- Short shaft that takes a gearbox's output to one belt pulley and on to a second shaft.
- Datum: the gearbox's mounting face, plus into the gearbox.
- Gearbox: hollow output, 20 mm bore with a 6 mm keyway, from -3 to +43.
- Toothed pulley: 20 mm bore with a 6 mm keyway, from -59 to -19.
- Rigid clamp coupling: its 20 mm half runs from -124 to -99, and the other shaft's end starts just beyond.
- Peak torque 48 N m, in both directions. Belt pull up to 1,700 N, at -34.
- 150 rpm at most, indoors.
- 600 a year.

All three neighbours have a 20 mm bore, so the shaft needs no step. I take ground C45 bar at 20 mm, face it to 163 mm, chamfer both ends 1 mm and mill two key seats. The ground surface already suits the bores and the clamp. It is blackened against rust.

It runs from -122 to +41: 23 mm in the coupling, 2 mm short of the coupling's middle, and 2 mm short of the end of the gearbox's bore.

If the pulley simply overhung the gearbox, the belt would bend the shaft with 1,700 × 34 = 58 N m. With 48 N m of torque that gives at most about 160 MPa on the 16.5 mm round left beside the gearbox's key seat, which C45 bears.

Both keys are 32 mm long. Their straight 26 mm stand 2.5 mm into the hub, so 48 N m at 10 mm radius presses on 65 mm² with 74 MPa, which an aluminium pulley bears. Both seats lie on the same side, so one clamping does for both.

CAD program (FreeCAD, mm):

```python
"""Spindle, built along z, plus into the gearbox. z = 0 is the pulley's end away from the gearbox, 59 mm before the gearbox's mounting face."""

import FreeCAD as App
import Part
from FreeCAD import Vector

AXLE_D = 20
KEY_W = 6
KEY_L = 18
LONG_KEY_L = 32
KEY_SEAT = 3.5
ARM_Y = 280
WEB_1 = (36, 44)
WEB_1_Y = sum(WEB_1) / 2
ARM_BELT_WIDTH = 25
PULLEY_HUB_L, PULLEY_FLANGE_T, PULLEY_PLAY, PULLEY_KEY_AT = 10, 1.5, 2, 18.5
PULLEY_Y = ARM_Y + WEB_1_Y - (ARM_BELT_WIDTH + PULLEY_PLAY) / 2 - PULLEY_FLANGE_T - PULLEY_HUB_L
COUPLING_Y = 230
SPINDLE_END = 395
GEARBOX_KEY_Y = 376


def rod(d, z0, z1):
    return Part.makeCylinder(d / 2, abs(z1 - z0), Vector(0, 0, min(z0, z1)))


def key_seat(at, length=KEY_L, d=AXLE_D):
    """The sketch of a key's seat on the +x side of a shaft along z."""
    x = d / 2 - KEY_SEAT
    r = KEY_W / 2
    z0, z1 = at - length / 2, at + length / 2
    a, b = Vector(x, -r, z0 + r), Vector(x, r, z0 + r)
    c, e = Vector(x, r, z1 - r), Vector(x, -r, z1 - r)
    return Part.Face(Part.Wire([
        Part.Arc(a, Vector(x, 0, z0), b).toShape(),
        Part.LineSegment(b, c).toShape(),
        Part.Arc(c, Vector(x, 0, z1), e).toShape(),
        Part.LineSegment(e, a).toShape(),
    ]))


SPINDLE_SPAN, SPINDLE_KEYS = (COUPLING_Y + 2 - PULLEY_Y, SPINDLE_END - PULLEY_Y), (PULLEY_KEY_AT, GEARBOX_KEY_Y - PULLEY_Y)

spindle = rod(AXLE_D, *SPINDLE_SPAN)
spindle = spindle.makeChamfer(1, [e for e in spindle.Edges if isinstance(e.Curve, Part.Circle)])
for at in SPINDLE_KEYS:
    spindle = spindle.cut(key_seat(at, LONG_KEY_L).extrude(Vector(KEY_W, 0, 0)))

result = spindle
Part.show(result)
```
